Rear cover of a tilting touchscreen head. 3,000 a year. Dimensions in mm from the middle of the glass's front face: x across, y rearward, z up.
- Front frame: its rear rim is 330 × 226 with 20 corners, at y 11.
- Metal carrier: rear face at y 12, with M3 threads at x ±120, z ±70.
- Screw heads on the carrier reach y 19 at x ±30, z 62 and 84.
- Hinge lugs: together 30 wide and 50 thick, they rise from the hinge to the carrier at 25° and pass through this cover between z −35 and 19. The cover must come off along them, over two screw heads that stand 1.65 high on their upper side.
- A bracket 80 wide leaves at the top edge, with a cable behind it. A separate cover closes round both from z 96 up.
- The neck behind is a round of radius 28 about an axis at y 76, z −34. Fingers need 25 between.
- Visitors handle the edges; wiped daily.

The depth is almost settled by its neighbours. Screw heads reach 19 mm and the finger gap ends at 76 − 28 − 25 = 23 mm. A 2.2 mm wall with its outer face at 22 leaves 0.8 mm over the heads and a 26 mm gap to the neck.

That makes a flat tray, moulded in white PC-ABS and pulled rearward. Its outer edge is rounded to 9 mm, because hands take hold there. It stops 0.1 mm short of the front frame, so the screws seat it on the carrier and not on the frame's rim.

Four sunk wells reach the carrier and hide the M3 heads below the surface. Each has a 2.5 mm floor.

The lug opening is 32 × 61 mm. The cover slides off at 25°, and along that path a 50 mm lug measures 50 / cos 25° = 55 mm in height, so a good 2 mm is free above and below through the thickness of the wall. Of the 2.4 mm above, the screw heads on the lugs take 1.65 / cos 25° = 1.8 mm, so they pass with 0.6 mm to spare. A notch 81 mm wide in the top edge lets the bracket out.

The part in CadQuery (millimetres):

```python
"""Head back."""

import math
import cadquery as cq

SIDES = (-1, 1)
CLEAR = {2: 2.4, 3: 3.4, 4: 4.5, 5: 5.5, 6: 6.6, 8: 8.5}  # clearance holes


def both(points):
    """Each point with its mirror image across the middle plane."""
    return [(s * x, *rest) for x, *rest in points for s in SIDES]


def tan(degrees):
    return math.tan(math.radians(degrees))


THIN = 2.2  # wall
DRAFT = 1
WELL_WALL, WELL_FLOOR = 1.8, 2.5  # sunk seats of the cover screws
BARREL_R = 28
HEAD_W, HEAD_H, HEAD_R, FRAME_T, HEAD_T = 330, 226, 20, 11, 22
FINGER_GAP = 26  # between head and neck at any tilt; ISO 13854 asks for 25
HINGE_Y, HINGE_Z = HEAD_T + FINGER_GAP + BARREL_R, -34
HEAD_WELLS = both([(120, 70), (120, -70)])
CARRIER_Y, CARRIER_T = 9, 3
LUG_R = 24
LUG_X = 15
LUG_RISE = 25
MODULE_TAIL_W = 80


def front(y, z=0):
    """A workplane at y with x to the right and z up; it extrudes toward the front."""
    return cq.Workplane("XZ", origin=(0, y, z))


def cones(y, d, length, draft=DRAFT):
    """Drafted pins of diameter d at the screw places, from y toward the back."""
    pins = [
        cq.Solid.makeCone(
            d / 2, d / 2 + length * tan(draft), length, cq.Vector(x, y, z), cq.Vector(0, 1, 0)
        )
        for x, z in HEAD_WELLS
    ]
    return cq.Workplane(obj=cq.Compound.makeCompound(pins))


def tapered(plane, w, h, r, length, draft=DRAFT):
    """A drafted block with round corners, w by h on its plane."""
    grow = length * tan(draft)
    near = cq.Sketch().rect(w, h).vertices().fillet(r)
    far = cq.Sketch().rect(w + 2 * grow, h + 2 * grow).vertices().fillet(r + grow)
    return plane.placeSketch(near, far.moved(cq.Location(cq.Vector(0, 0, length)))).loft(ruled=True)


def add_wells(body, y, length, within, bore, hole):
    """Sunk screw seats: y is the face that bears on the carrier."""
    return (
        body.union(cones(y, bore + 2 * WELL_WALL, length).intersect(within))
        .cut(cones(y + WELL_FLOOR, bore, length))
        .cut(cones(y - 1, hole, WELL_FLOOR + 2))
    )


def head_back_body(inset=0):
    start = FRAME_T + 0.1 - inset
    return (
        front(start)
        .rect(HEAD_W - 2 * inset, HEAD_H - 2 * inset)
        .extrude(start - HEAD_T + inset)
        .edges("|Y")
        .fillet(HEAD_R - inset)
        .faces(">Y")
        .edges()
        .fillet(9 - inset)
    )


def head_notch():
    """The bracket and its cable leave the head here."""
    return tapered(front(HEAD_T + 1, HEAD_H / 2), MODULE_TAIL_W + 1, 24, 2, 14, 2)


lug_opening = (
    front(HEAD_T, HINGE_Z + (HINGE_Y - HEAD_T + THIN / 2) * tan(LUG_RISE))
    .rect(2 * LUG_X + 2, 2 * LUG_R + 13)
    .extrude(THIN)
    .edges("|Y")
    .fillet(1)
)

back = head_back_body().cut(head_back_body(THIN)).cut(lug_opening).cut(head_notch())
back = add_wells(back, CARRIER_Y + CARRIER_T, 12, head_back_body(THIN / 2), 7, CLEAR[3])

result = back
```
